At the foot of a robot's column, a welded box 380 mm square with 5 mm walls meets a 25 mm base plate at right angles. Design the piece that stiffens this corner: it stands on the plate against the left and right walls, 150 mm before and behind the column's centre, so four serve one machine and 800 a year. When the arm swings out sideways it bends the foot with 3.5 kN m, first one way and then the other. Floor anchors leave 130 mm free beside the wall, but on the right a moving cable chain passes the front piece 61 mm from the wall, and comes down to within 20 mm of the plate. People work around the foot, indoors, and touch whatever stands out there.

A thin wall welded to a thick plate is weakest at its lowest seam, and this load reverses. A flat triangle cut by laser from 12 mm S235 widens the foot without folding or machining. It reaches 58 mm out from the wall, 3 mm short of the chain's path, and is 400 mm tall.

If the four pieces took the whole 3.5 kN m, two a side at about 450 mm between sides, each would carry 4 kN. Over a foot of 48 × 12 mm that is 7 MPa. The height matters more than the width: the piece tapers to 5 mm at its top, so the load passes into the 5 mm wall gradually and not at one hard point. The outer toe is 15 mm high, which avoids a feather edge at the weld. A square inner corner would sit on the bead that joins wall and plate, and a bead with 5 mm legs would hold the piece 5 mm off the plate. That corner is therefore cut off by 10 × 10 mm, which clears such a bead by 3.5 mm, and the seam runs through unbroken. All outline edges are broken by 0.3 mm for hands.

CAD program (OpenSCAD, mm):

```openscad
// Gusset, drawn lying flat: x runs out from the wall, y up from the base plate and z through the thickness.

$fn = 96;

EDGE_BREAK = 0.3;  // on cut edges that a hand meets: milled, or brushed on the cut blank; small pieces are tumbled instead
GUSSET_W = 58;
GUSSET_H = 400;
GUSSET_T = 12;
GUSSET_SNIPE = 10;  // cut off the inner corner, to clear the bead between wall and base plate

brushed = true;

module outline() {
    polygon([
        [0, GUSSET_SNIPE],
        [GUSSET_SNIPE, 0],
        [GUSSET_W, 0],
        [GUSSET_W, 15],
        [5, GUSSET_H],
        [0, GUSSET_H]
    ]);
}

// A convex sheet of thickness t, chamfered along the edges of both faces.
module chamfered_sheet(t, chamfer) {
    hull() {
        translate([0, 0, chamfer])
            linear_extrude(t - 2 * chamfer)
                children();
        linear_extrude(t)
            offset(delta = -chamfer)
                children();
    }
}

module gusset() {
    if (brushed)
        chamfered_sheet(GUSSET_T, EDGE_BREAK) outline();
    else
        linear_extrude(GUSSET_T) outline();
}

gusset();
```
